Two of these guide a gripper's jaws, one on each wall of a channel 24 mm wide and 120 mm long; we need 1,200 a year.

Datum: the wall's face, at mid-length and mid-height of the guide.
- Jaws: 23.6 wide and 47 long, one each side of the middle, travelling 10 mm. Their flanks' grooves, ground to suit, end 4.8 from the wall.
- Wall pockets: 4.05 high from -2, 7.5 deep; 54.9 long in the middle, 20.9 at x ±49, ends rounded at 11. A relief 0.7 deep runs along the wall.
- In them, M4 threads at x ±17 and ±49, 5 deep behind the wall; a 3 mm pin at x 0, 3.8 behind it. All are reached from above.
- A wedge's 4 mm web passes upright at x 0, up to 1.4 from the wall, and needs side guidance.

An overloaded finger pushes up or down on one rail with 5.5 kN, spread over a jaw's length. Grit may get in.

Grit and 5.5 kN call for a hard, rust-resistant track: stainless 420, milled from square bar, hardened, then ground on flanks, shoulder and lugs.

The nose stands 4.5 mm out of the wall. It is 6 mm high at its tip and widens at 30° to 11.2 mm, so it is thickest where it bends most. The lower flank offers about 4.3 x 43 mm to a jaw, which gives 30 MPa. Both ends narrow over 1.2 mm to lead a jaw on.

Three lugs, 4 mm thick, lie in the pockets and carry the load into the housing. The pin's slip hole is 3.02 mm and keeps the shoulder on the wall. The screw holes are open at the back, since closed ones would leave a skin of 0.05 mm.

A slot 4.06 mm wide crosses the nose to guide the web, and ends 0.3 mm beyond it.

CAD program (CadQuery, mm):

```python
"""Rail. The origin lies in the middle of the shoulder that bears on the channel's wall; the nose points to -y."""

import math
import cadquery as cq

CLEARANCE = {3: 3.4, 4: 4.5, 5: 5.3, 6: 6.4}
LEAD_IN = 0.3
DOWEL_SLIP_D = 3.02
BAR_L = 120
DEPTH = 50
CHANNEL_W = 24
NOSE_Y = 7.5
NOSE_H = 6
FLANK = 30
RAIL_LEAD_L, RAIL_LEAD_ANGLE = 1.2, 15
WEB_SLOT_W, WEB_SLOT_Y, WEB_SLOT_R = 4.06, 10.9, 0.3  # across each nose, it guides the wedge's web
LUG_INNER_X, LUG_OUTER_X = 17, 49
RAIL_SCREW_Y = 17
RAIL_DOWEL_Y = 15.8
LUG_Y, LUG_H, LUG_R, LUG_FLANK = 19.3, 4, 9, 60
LUG_FOOT_R, LUG_ROOT_R, LUG_EDGE = 3, 0.5, 0.6
RAIL_SCREW_XS = (-LUG_OUTER_X, -LUG_INNER_X, LUG_INNER_X, LUG_OUTER_X)


def mirrored(corners):
    """A right half, and its image across the upright axis."""
    return corners + [(-x, y) for x, y in reversed(corners)]


def rail_half_height(y):
    """Half the height of a rail's nose at y from the channel's middle."""
    return NOSE_H / 2 + (y - NOSE_Y) * math.tan(math.radians(FLANK))


def rail_lead(half_height, past=4):
    """The lead-in at a rail's end, in x and z: from beyond the end to where the full height begins."""
    return [
        (BAR_L / 2 + past, half_height - (RAIL_LEAD_L + past) * math.tan(math.radians(RAIL_LEAD_ANGLE))),
        (BAR_L / 2 - RAIL_LEAD_L, half_height),
    ]


def lug_line():
    """The rail's back with its lugs, from left to right, before rounding; y counts from the channel's wall."""
    flank, tip = math.radians(LUG_FLANK), LUG_Y - CHANNEL_W / 2
    apex = tip - LUG_R + LUG_R / math.cos(flank)
    foot = (apex - LUG_ROOT_R) / math.tan(flank)
    return mirrored([
        (-BAR_L / 2, LUG_ROOT_R),
        (-LUG_OUTER_X - foot, LUG_ROOT_R),
        (-LUG_OUTER_X, apex),
        (foot - LUG_OUTER_X, LUG_ROOT_R),
        (-LUG_INNER_X - foot, LUG_ROOT_R),
        (-LUG_INNER_X - LUG_R * math.tan(flank / 2), tip),
    ])


wall, face = CHANNEL_W / 2, LUG_H / 2
half = [(-LUG_ROOT_R, face + 1), (0, face + 1), (0, face), (LUG_Y - wall - LUG_EDGE, face), (LUG_Y - wall, face - LUG_EDGE)]
section = (
    cq.Workplane("YZ")
    .polyline(half + [(y, -z) for y, z in reversed(half)])
    .close()
    .extrude(BAR_L / 2, both=True)
    .edges(cq.selectors.BoxSelector((-1, -0.1, -face - 0.1), (1, 0.1, face + 0.1)))
    .fillet(LUG_ROOT_R)
)

# The outer lugs' tips are rounded first, then the inner lugs' shoulders, then the feet
lugs = (
    cq.Workplane("XY")
    .polyline([*lug_line(), (BAR_L / 2, -wall), (-BAR_L / 2, -wall)])
    .close()
    .extrude(LUG_H, both=True)
    .edges("|Z and >Y")
    .fillet(LUG_R)
    .edges("|Z and >Y")
    .fillet(LUG_R)
    .edges("|Z")
    .edges(cq.selectors.BoxSelector((1 - BAR_L / 2, 0, -1), (BAR_L / 2 - 1, 1, 1)))
    .fillet(LUG_FOOT_R)
)

screw_slots = (
    cq.Workplane("XY")
    .pushPoints([(x, RAIL_SCREW_Y - wall + LUG_R / 2) for x in RAIL_SCREW_XS])
    .slot2D(LUG_R + CLEARANCE[4], CLEARANCE[4], 90)
    .extrude(LUG_H, both=True)
)

# The nose narrows at both ends, to lead the jaw and its seal on
lead = rail_lead(rail_half_height(wall))
nose = (
    cq.Workplane("XZ")
    .polyline(mirrored([(x, -z) for x, z in reversed(lead)] + lead))
    .close()
    .extrude(wall - NOSE_Y, taper=FLANK)
    .intersect(cq.Workplane("XY").box(BAR_L, DEPTH, DEPTH))
)

web_slot = (
    cq.Workplane("XY")
    .center(0, WEB_SLOT_Y / 2 - wall)
    .rect(WEB_SLOT_W, WEB_SLOT_Y)
    .extrude(DEPTH, both=True)
    .edges("|Z")
    .fillet(WEB_SLOT_R)
)

rail = (
    section.intersect(lugs)
    .cut(screw_slots)
    .union(nose)
    .cut(web_slot)
    .copyWorkplane(cq.Workplane("XY", origin=(0, RAIL_DOWEL_Y - wall, face)))
    .cskHole(DOWEL_SLIP_D, DOWEL_SLIP_D + 2 * LEAD_IN, 90)
)

result = rail
```
